When a breaker truck rolls into its cell, a lever on each side lifts the safety shutters. This part is the lever's pivot: two a cell, 600 a year.

With x from the cell's centre line, the pivot stands on a frame member's face at x = 417.5 and points inward. The lever's hub has a 16 bore, is 28 across, and fills x = 390 to 414. It swings 37°, dry, a few times a year. It goes on from inside once the frame is painted, and must come off again. The truck's ramp passes at x = 385.

At worst one lever lifts both shutters, 100 N at 435 from the pivot. Near the top, the 42° ramp pushes its roller at a lever of 46: 100 x 435 / 46 = 950 N, acting at x = 382, the middle of the width on which ramp and roller meet. The lever's far end, at 458, may stray 1.2 to either side.

There are only 32.5 mm between the frame and the passing ramp, and the hub takes 24 of them. The pivot is therefore a short stud, turned from bright S235 bar and welded on by its foot. Its journal is masked when the frame is coated.

- **Journal, 16 g6, drawn at 15.988:** at 15.94 in a 16 bore the play would be 0.06. Over a 24 hub that lets the lever's end stray 0.06 / 24 x 458 = 1.15. The end play shifts it by another 0.2, and 1.35 is past the 1.2 allowed. At g6 the journal measures 15.983 to 15.994. The hub's designer is asked to finish the bore to H7, so that it measures 16.018 at most after welding and plating. The play is then 0.035 at most, and the stray 0.67 + 0.2 = 0.87.
- **Foot, 30 across and 3.3 high:** it gives 94 mm of weld, and holds the 28 hub clear of the weld bead.
- **Circlip groove, 15.2 x 1.1:** a circlip needs the least length, and the lever comes off with pliers. End play is 0.4.
- **Length, 30.7:** the tip ends 1.8 short of the ramp.

Bending is worst where the journal leaves the foot: 950 N x 32 = 30.4 N m on 0.4 cm³, or 76 MPa. S235 is enough.

The model, in OpenSCAD:

```openscad
// Lever stud. z = 0 is the foot's face on the frame, at x = 417.5; z points inward, toward the cell's centre line.

$fn = 96;

WIDTH = 900;
HALF = WIDTH / 2;
CIRCLIP = [15.2, 1];  // groove, thickness
SIDE_T = 2.5;
INSIDE = HALF - SIDE_T;
STIFF_DEEP = 30;
STIFF_X = INSIDE - STIFF_DEEP;
STUD_D = 16;
STUD_FOOT = 30;
SHUTTER_X = 386;
LEVER_X = SHUTTER_X + 4;
LEVER_HUB = [28, 24];
LEVER_PLAY = 0.012;  // the journal is 16 g6, drawn at the middle of its tolerance

// A half section of corners [diameter, z], revolved about Z.
module turned(corners) {
    rotate_extrude()
        polygon([for (c = corners) [c[0] / 2, c[1]]]);
}

module circlip_groove(d, start) {
    groove = CIRCLIP[0];
    thick = CIRCLIP[1];
    turned([[groove, start], [d + 1, start], [d + 1, start + thick + 0.1], [groove, start + thick + 0.1]]);
}

reach = STIFF_X - LEVER_X;
thick = LEVER_HUB[1];
d = STUD_D - LEVER_PLAY;

groove = reach + 0.2;
shoulder = groove - thick - 0.4;

difference() {
    turned([
        [0, 0], [STUD_FOOT, 0], [STUD_FOOT, shoulder], [d, shoulder],
        [d, groove + 2.4], [d - 1.2, groove + 3], [0, groove + 3]
    ]);
    circlip_groove(STUD_D, groove);
}
```
